The flight electronics of a spraying aircraft sit on a shelf above its centre plate, under the canopy. We need that shelf, 400 a year.

Positions are from the aircraft's centre, x to the side, y to the rear.

- Four M3 standoffs carry it at (±62, ±36).
- On top, fixed with foam tape: a controller 73 x 46 mm at the centre, a power module 53 x 34 mm at y = -57, and a radio receiver 51 x 38 mm at y = 54. Together they weigh 136 g.
- Six 2 mm signal leads come up from below beside the controller, three on each side, at x = ±48 and within 14 mm of y = 0.
- Power and pump leads, up to 3 mm thick, come up between controller and power module, up to 18 mm from the middle.
- A mast stands at (0, -106), 24 mm across at its foot and 40 mm at its head, which is higher than the shelf. The shelf is lowered past it; the 60 mm satellite receiver goes on the mast afterwards.
- It must not short a chafed lead. Rotor vibration; landings at 3 g; dry.

At 3 g the modules weigh 0.136 x 9.81 x 3 = 4 N, so strength decides little. Insulation does: leads pass through the shelf and could chafe. I choose 2 mm phenolic laminate, which insulates and is stiff enough over standoffs 124 x 72 mm apart.

The outline is 138 x 156 mm with the corners cut off. It narrows to 60 mm at both ends, still wider than the 53 mm power module, and its front edge at y = -78 passes the mast's head, which reaches y = -86, with 8 mm to spare.

Two slots of 52 x 12 mm at x = ±48 let the signal leads rise straight beside the controller. A third, 44 x 10 mm at y = -31, lies in the 17 mm gap between controller and power module.

The four holes are 3.4 mm for M3 screws. Everything is a flat cut, so a router makes the part from sheet in one setting, without a tool of its own.

CAD program (CadQuery, mm):

```python
"""Deck."""

import cadquery as cq

M3_CLEAR = 3.4
DECK_T = 2
DECK_POSTS = [(62, 36), (-62, 36), (-62, -36), (62, -36)]


def both_sides(half):
    """The right half's points, followed by their mirror images."""
    return half + [(-x, y) for x, y in half[::-1]]


DECK_SLOT_X, DECK_SLOT_Y = 48, 31

deck = (
    cq.Workplane("XY")
    .polyline(both_sides([(30, -78), (69, -41), (69, 41), (30, 78)]))
    .close()
    .extrude(DECK_T)
    .edges("|Z")
    .fillet(6)
)

slots = (
    cq.Workplane("XY")
    .pushPoints([(DECK_SLOT_X, 0), (-DECK_SLOT_X, 0)])
    .slot2D(52, 12, 90)
    .extrude(DECK_T)
    .pushPoints([(0, -DECK_SLOT_Y)])
    .slot2D(44, 10)
    .extrude(DECK_T)
)
posts = cq.Workplane("XY").pushPoints(DECK_POSTS).circle(M3_CLEAR / 2).extrude(DECK_T)

result = deck.cut(slots).cut(posts)
```
